- Turns with the output of a robot joint, and passes its torque on to the next module.
- Datum: joint axis, z from the output face toward the gear.
- Next module: 112 mm pilot bore, eight M5 screws on a 128 mm circle from 22.5°, 4 mm dowel at 65 mm radius, 180°.
- Main bearing: bore 70 mm, from z = 18 to 31. Its inner ring is held by a disc whose underside is at z = 28.5.
- Seal: runs on 78 mm, z = 11.5 to 16.5.
- Gear cup: 26 mm bore from z = 36.2; eight M8 screws on a 40 mm circle, from 0°, end at z = 18; four 5 mm dowels at 22.5 mm radius, from 22.5°.
- Cable sleeve: 17 mm.
- Fixed screw heads reach down to z = 6.5 at 54 mm radius. A fixed stop lug, 9° wide and from 61 to 70 mm radius, begins at z = 10.8 and stands at 0° in mid travel.
- Load: 484 N m of torque, 450 N m of tilt. Travel ±170°.
- 50 a year.

The torque enters at a small hub and leaves at a wide rim, so the web between them decides. It is 7.5 mm thick at the hub and thins to 4 mm at the rim, with roots of almost 4 mm. That leaves about 0.9 mm under the fixed screw heads.

Pilot, seal track, bearing seat and spigot are turned in 7075. The M5 threads have 10 mm of rim. The hub gives the M8 threads 10.4 mm, and its top is 0.1 mm short of the disc, so the screws draw the disc down onto the bearing. A 26 mm spigot centres the gear cup.

A lug, 9° wide, stands on the rim and meets the fixed one after 171° each way. They overlap by 3.2 mm over 8.5 mm of radius. At 484 N m that is 7.4 kN on 27 mm², or 270 MPa, which would bring 6061 to its yield.

Below the hub the flange is hollow, which saves mass and leaves room for the bus.

CAD program (CadQuery, mm):

```python
"""Output flange."""

import math
import cadquery as cq

SLIP = 0.08
PRESS = 0.01
CLOSE = 0.005  # off the radius of the pilots that centre the gear
LEAD = 0.5  # lead-in chamfers
HUB_NIP = 0.1  # the hub's top ends so far short of the clamp disc, and is faced to suit the bearing's inner ring and the disc as measured: the gear cup's screws draw the disc down onto the hub
FLANGE_R = 70
PILOT_R = 56
PILOT_H = 2.5
SPIGOT_R = PILOT_R - SLIP
BOLT_R = 64
CLOCK_R = 65
CLOCK_D = 4
CLOCK_DEEP = 5
CLOCK_SEAT = 4.03
RIM_T = 10
STOP_R, STOP_Z, STOP_ARC, STOP_ROOT = 61.5, (10.8, 14), 9, 0.762  # the two stop lugs meet a degree past the widest range: 270 MPa on their flanks at the gear's peak
ROLLER_Z = 18
ROLLER_RI = 35
HUB_TOP = 28.5
HUB_UNDER = 18
SEAL_RI = 39
WEB_T, WEB_R, WEB_ROOT = (7.5, 4), (SEAL_RI, 60), 3.969  # the web thickens toward the hub: 150 MPa in its root under 450 N m of tilt
CUP_Z = 36.2
CUP_BORE_R = 13
CUP_BOLT_R = 20
CUP_PILOT_TOP = CUP_Z + 4
CUP_DOWEL_R = 22.5
SLEEVE_R = 8.5
DOWEL_D = 5
DOWEL_SEAT = DOWEL_D - 2 * PRESS


def turn(point, angle):
    c, s = math.cos(math.radians(angle)), math.sin(math.radians(angle))
    return (point[0] * c - point[1] * s, point[0] * s + point[1] * c)


def circle(r, count, start=0):
    return [turn((r, 0), start + 360 * k / count) for k in range(count)]


FLANGE_BOLTS = circle(BOLT_R, 8, 22.5)
CUP_BOLTS = circle(CUP_BOLT_R, 8)
CUP_DOWELS = circle(CUP_DOWEL_R, 4, 22.5)
CLOCKING = [(-CLOCK_R, 0)]


def outline(points):
    """A closed sketch through the points; a third number chamfers that corner."""
    return cq.Workplane("XZ").polyline(corners(points)).close()


def corners(points):
    found = []
    for before, here, after in zip([points[-1], *points], points, [*points[1:], points[0]]):
        if len(here) == 2:
            found.append(here)
            continue
        for other in (before, after):
            share = here[2] / math.dist(here[:2], other[:2])
            found.append((here[0] + (other[0] - here[0]) * share, here[1] + (other[1] - here[1]) * share))
    return found


def band(r0, r1, z0, z1):
    return [(r0, z0), (r1, z0), (r1, z1), (r0, z1)]


def through(spots, d, z0, z1):
    return cq.Workplane("XY", origin=(0, 0, z0)).pushPoints(spots).circle(d / 2).extrude(z1 - z0)


def clocking_seat(z):
    """A reamed blind hole; the drilled hole runs on."""
    reamed = through(CLOCKING, CLOCK_SEAT, z, z + CLOCK_DEEP)
    return reamed.union(through(CLOCKING, CLOCK_D - 0.2, z, z + CLOCK_DEEP + 1))


OUTPUT_FLANGE = [(PILOT_R - 3, -PILOT_H), (SPIGOT_R, -PILOT_H, LEAD), (SPIGOT_R, 0), (FLANGE_R, 0, LEAD), (FLANGE_R, STOP_Z[1], LEAD), (SEAL_RI, STOP_Z[1]), (SEAL_RI, ROLLER_Z, LEAD),
                 (ROLLER_RI, ROLLER_Z), (ROLLER_RI, HUB_TOP - HUB_NIP, LEAD), (CUP_BORE_R - CLOSE, HUB_TOP - HUB_NIP), (CUP_BORE_R - CLOSE, CUP_PILOT_TOP, LEAD), (SLEEVE_R, CUP_PILOT_TOP),
                 (SLEEVE_R, HUB_UNDER, LEAD), (29, HUB_UNDER), (33, 12), (35, 0, 1), (PILOT_R - 3, 0)]


def stop_way(z):
    """What is milled off a collar that stands on the face at z: all but the stop lug."""
    return (
        outline(band(WEB_R[1], FLANGE_R + 1, z, z + RIM_T))
        .revolve(360 - STOP_ARC, (0, 0, 0), (0, 1, 0))
        .faces("<Z").edges("%LINE").fillet(STOP_ROOT)
        .rotate((0, 0, 0), (0, 0, 1), 180 + STOP_ARC / 2)
    )


trough = (
    cq.Sketch()
    .polygon([(WEB_R[1], STOP_Z[1]), (WEB_R[0], STOP_Z[1]), *zip(WEB_R, WEB_T), (WEB_R[1], STOP_Z[1])])
    .vertices("not >Y")
    .fillet(WEB_ROOT)
    .reset()
)

flange = (
    outline(OUTPUT_FLANGE).revolve(360, (0, 0, 0), (0, 1, 0))
    .cut(cq.Workplane("XZ").placeSketch(trough).revolve(360, (0, 0, 0), (0, 1, 0)))
    .cut(outline(band(WEB_R[1], STOP_R, RIM_T, STOP_Z[1])).revolve(360, (0, 0, 0), (0, 1, 0)))
    .cut(stop_way(RIM_T))
    .cut(through(FLANGE_BOLTS, 5, 0, RIM_T))
    .cut(through(CUP_BOLTS, 8, HUB_UNDER, HUB_TOP))
    .cut(through(CUP_DOWELS, DOWEL_SEAT, HUB_UNDER, HUB_TOP))
    .cut(clocking_seat(0))
)

result = flange
```
